While winding, the angler lays the thumb of the hand that holds the reel on a rest above the spool, which comes from the palm side. Measured from the spool's axis, with y outward through the rest's middle and x rearward, the rest sits between two frame rings whose inner faces are 35 mm apart, over a 5 mm pillar at x −7.6, y 23.3, and is held by a slot in each ring, 7.9 mm wide about x 0, from y 23.3 to 25.3 and 1.2 mm deep. The spool's rims turn at a radius of 19 mm and the rings end at 30 mm; the rest gets wet, carries only the thumb, goes in before the second ring is fitted, and is needed 40,000 times a year.

The load is small and the shape is curved to suit the thumb, so this is a moulding: black acetal, which water doesn't harm. The top follows a 29 mm radius, just inside the rings, with a spherical scoop of 38 mm radius sunk 2.9 mm for the thumb. The rear edge sweeps back on the palm side, where the thumb arrives, and is short on the other.

Underneath, the rest is hollow. A 1.5 mm roof and two end walls of about 1.6 mm keep the thickness even, and the ends have 1 degree of draft so that it leaves the mould. Half-round notches in the end walls sit on the pillar.

A lug of 7.6 x 1.8 mm on each end reaches 1.1 mm into its ring's slot. As the second ring goes on afterwards, the lugs are simply trapped and nothing has to flex. The ends stand 0.1 mm off the rings.

The model, in CadQuery:

```python
"""Thumb rest."""

from math import cos, radians, sin
import cadquery as cq

HALF = 17.5  # half the room between the rings
RING_D = 60
RING_T = 1.2
PILLAR_R, PILLAR_ANGLES = 24.5, (123, 224, 320)
PILLAR_D = 5
REST_TURN, REST_R, REST_WALL, REST_BASE, REST_FRONT = 15, 29, 1.5, 23.4, -12.4  # thumb rest
REST_REAR = ((16, -HALF), (9.5, -7), (5.5, 4), (4, HALF))
SCOOP_R, SCOOP_AT = 38, (9.7, 63.4, -2)
LUG_W, LUG_H = 7.6, 1.8  # lugs of the thumb rest in the rings
SIDE_PLAY = 0.1


def polar(r, angle):
    return r * cos(radians(angle)), r * sin(radians(angle))


def rest_form(inset):
    form = (
        cq.Workplane("XY")
        .cylinder(2 * RING_D, REST_R - inset)
        .cut(cq.Workplane("XY").sphere(SCOOP_R + inset).translate(SCOOP_AT))
    )
    if inset:
        form = form.intersect(
            cq.Workplane("XZ")
            .workplane(offset=-REST_R)
            .rect(2 * RING_D, 2 * (HALF - SIDE_PLAY - inset - 0.2))
            .extrude(REST_R, taper=-1)
        )
    return form


half = HALF - SIDE_PLAY
outline = (
    cq.Workplane("XZ")
    .workplane(offset=-REST_BASE)
    .moveTo(*REST_REAR[0])
    .spline(REST_REAR[1:], includeCurrent=True)
    .lineTo(REST_FRONT, HALF)
    .lineTo(REST_FRONT, -HALF)
    .close()
    .extrude(-10)
)
rest = (
    cq.Workplane("ZX")
    .workplane(offset=REST_BASE)
    .rect(2 * half, RING_D)
    .extrude(REST_R + 1 - REST_BASE, taper=1)
    .intersect(outline)
    .intersect(rest_form(0))
)
rest = rest.faces("<X").edges(">Y").fillet(1.2)
rest = rest.cut(rest_form(REST_WALL))

pillar = (
    cq.Workplane("XY")
    .center(*polar(PILLAR_R, PILLAR_ANGLES[0] - REST_TURN))
    .cylinder(RING_D, PILLAR_D / 2)
)
rest = rest.cut(pillar)

for side in (1, -1):
    lug = cq.Workplane("XY").box(LUG_W, LUG_H, RING_T + 0.4)
    rest = rest.union(lug.translate((0, REST_BASE + LUG_H / 2, side * (HALF + 0.3))))

result = rest
```
